A regulator's pressure is set by turning this part, which locks when pushed in and frees when pulled up 4 mm. Heights are from the foot of a fixed orange ring on the bonnet.

- Ring: 35.6 mm across, 4.3 mm high. Nearly hidden when locked, fully visible when free.
- Drive: a 5.6 mm square on the screw, from +25.1 to +37.0, engaged in both positions; up to 1.5 N·m.
- Lock: 24 pointed teeth, 26.8 mm across, tips at +28.8.
- Stop when pushed in: the bonnet's flat roof round the screw, at +25.3.
- Detent: a 32.7 mm bead at +11.7 to +13.9, with 31.7 mm grooves below and above. Over the upper groove a shoulder widens to 33.4 mm and must keep the part on.
- Fitted by a straight push from above.
- A nut with a 40.4 mm bore must pass over it.
- Oily hands, −5 to 60 °C.
- 100,000 a year.

Acetal suits a part that slides, snaps and drives: it is slippery, springy and stands oil. One injection moulding does it all.

Two tongues cut into the skirt carry hooks that ride over the bead and rest in either groove. Fitting bends them 0.7 mm over the shoulder. With 9.1 mm of length and 2.1 mm of thickness at the root, that is 1.5 × 2.1 × 0.7 / 9.1² = 2.7% strain, which acetal stands. The hooks' backs slope, so they strip off the mould's core.

Inside, 22 pointed ribs drop 3.4 mm between the teeth and clear them by 0.6 mm when pulled. There is none in line with a tongue.

The square socket keeps 7.7 mm of grip when pulled out. At 1.5 N·m its faces see about 3 × 1,500 / (7.7 × 5.6²) = 19 MPa.

The rim is 40 mm across, to let the nut pass, and leaves 0.6 mm of ring showing when locked. Eight shallow flutes give grip.

The part in CadQuery (millimetres):

```python
"""Knob, upright, with z = 0 at its rim: 0.6 mm above the ring's foot when locked.

TOP_Z and KNOB_Z are heights above the regulator's port axis; CAP_H and ROOF_H are above the bonnet's joint face, at TOP_Z.
"""

from math import radians, tan
import cadquery as cq

HALF = 26.5
TOP_Z = 22
RING = (35.6, 33.6, 4.3)  # outside, bore, height
CAP_R = 11.5
CAP_H = 56.5
ROOF_H = 49.5
ROOF_T = 3.5
LOCK_TEETH = 24
KNOB_Z = 50.3
KNOB_H = 39
KNOB_R = 19.9
KNOB_TOP_R = 19.1
KNOB_LIFT = 4
FLUTES, FLUTE_W, FLUTE_DEPTH, FLUTE_FROM = 8, 9, 0.6, 8
TONGUE_W, TONGUE_TO, TONGUE_SLOT = 6.2, 19.5, 1.1
HOOK_R = 16
HOOK_H = 10.5
KNOB_BORE_R = 17
TOOTH_POINT = 1
HOOK_RELEASE = tan(radians(30))
SQUARE = 5.6
UP = (True, True, False)


def sketch(points):
    """A closed outline; a third number rounds that corner."""
    outline = cq.Sketch().polygon([p[:2] for p in points + points[:1]])
    for x, y, radius in [p for p in points if len(p) == 3]:
        outline = outline.reset().vertices(cq.selectors.NearestToPointSelector((x, y, 0))).fillet(radius)
    return outline.reset()


def turned(points):
    """The outline revolved about the knob's axis"""
    return cq.Workplane("XZ").placeSketch(sketch(points)).revolve(360, (0, 0, 0), (0, 1, 0))


def lock_tooth(length, width, height, draft):
    """Pointed, so that the knob finds a gap at any setting"""
    return (
        cq.Workplane("XY")
        .rect(length, width)
        .extrude(height - TOOTH_POINT, taper=draft)
        .faces(">Z")
        .wires()
        .toPending()
        .extrude(TOOTH_POINT, taper=27)
    )


def tongue_slot():
    slot = (
        cq.Workplane("XY", origin=(0, 0, FLUTE_FROM + 0.1))
        .box(2 * HALF, TONGUE_W + 2 * TONGUE_SLOT, TONGUE_TO - FLUTE_FROM, centered=UP)
    )
    tongue = (
        cq.Workplane("XY", origin=(0, 0, FLUTE_FROM + 0.1 + TONGUE_SLOT))
        .box(2 * HALF, TONGUE_W, KNOB_H, centered=UP)
    )
    return slot.cut(tongue)


roof, boss, rib_foot = KNOB_H - 2.2, TOP_Z + ROOF_H + ROOF_T - KNOB_Z, TOP_Z + CAP_H - KNOB_Z - KNOB_LIFT + 0.6
bore_r, tip = KNOB_BORE_R, FLUTE_FROM + 0.1 + TONGUE_SLOT

flute = turned([
    (KNOB_R - FLUTE_DEPTH, FLUTE_FROM), (KNOB_R + 1, FLUTE_FROM),
    (KNOB_R + 1, KNOB_H), (KNOB_TOP_R - FLUTE_DEPTH, KNOB_H),
]).intersect(
    cq.Workplane("XY", origin=(KNOB_R, 0, FLUTE_FROM))
    .rect(10, FLUTE_W)
    .extrude(KNOB_H - FLUTE_FROM, taper=-0.6)
)

# their sloping backs strip off the core
hooks = turned([
    (bore_r + 0.5, tip), (bore_r - 0.1, tip), (HOOK_R, HOOK_H - 0.6), (HOOK_R, HOOK_H),
    (bore_r + 0.5, HOOK_H + (bore_r + 0.5 - HOOK_R) * HOOK_RELEASE),
]).intersect(cq.Workplane("XY").box(2 * KNOB_R, TONGUE_W, KNOB_H, centered=UP))

knob = turned([
    (RING[0] / 2 + 0.4, 0), (KNOB_R + 0.1, 0, 0.8), (KNOB_R, FLUTE_FROM), (KNOB_TOP_R, KNOB_H, 1.2),
    (0, KNOB_H), (0, roof), (bore_r - 0.3, roof, 0.8), (bore_r + 0.05, RING[2] + 0.7),
    (RING[0] / 2 + 0.3, RING[2]),
])
for i in range(FLUTES):
    knob = knob.cut(flute.rotate((0, 0, 0), (0, 0, 1), i * 360 / FLUTES))
knob = knob.cut(tongue_slot())  # two snap tongues
knob = knob.union(hooks)

# ribs that drop between the lock teeth, but none behind a tongue
rib = (
    lock_tooth(5.8, 1.45, roof + 1 - rib_foot, 0.6)
    .rotate((0, 0, 0), (1, 0, 0), 180)
    .translate((CAP_R + 3.2, 0, roof + 1))
)
for i in range(LOCK_TEETH):
    if i % (LOCK_TEETH // 2):
        knob = knob.union(rib.rotate((0, 0, 0), (0, 0, 1), i * 360 / LOCK_TEETH))

# drive socket
knob = knob.union(cq.Workplane(obj=cq.Solid.makeCone(5.8, 6, roof - boss, cq.Vector(0, 0, boss))))
mouth = SQUARE + 0.15 + 2 * (roof - boss) * tan(radians(0.5))
knob = knob.cut(
    cq.Workplane("XY", origin=(0, 0, boss)).rect(mouth, mouth).extrude(roof - boss, taper=0.5)
)

result = knob
```
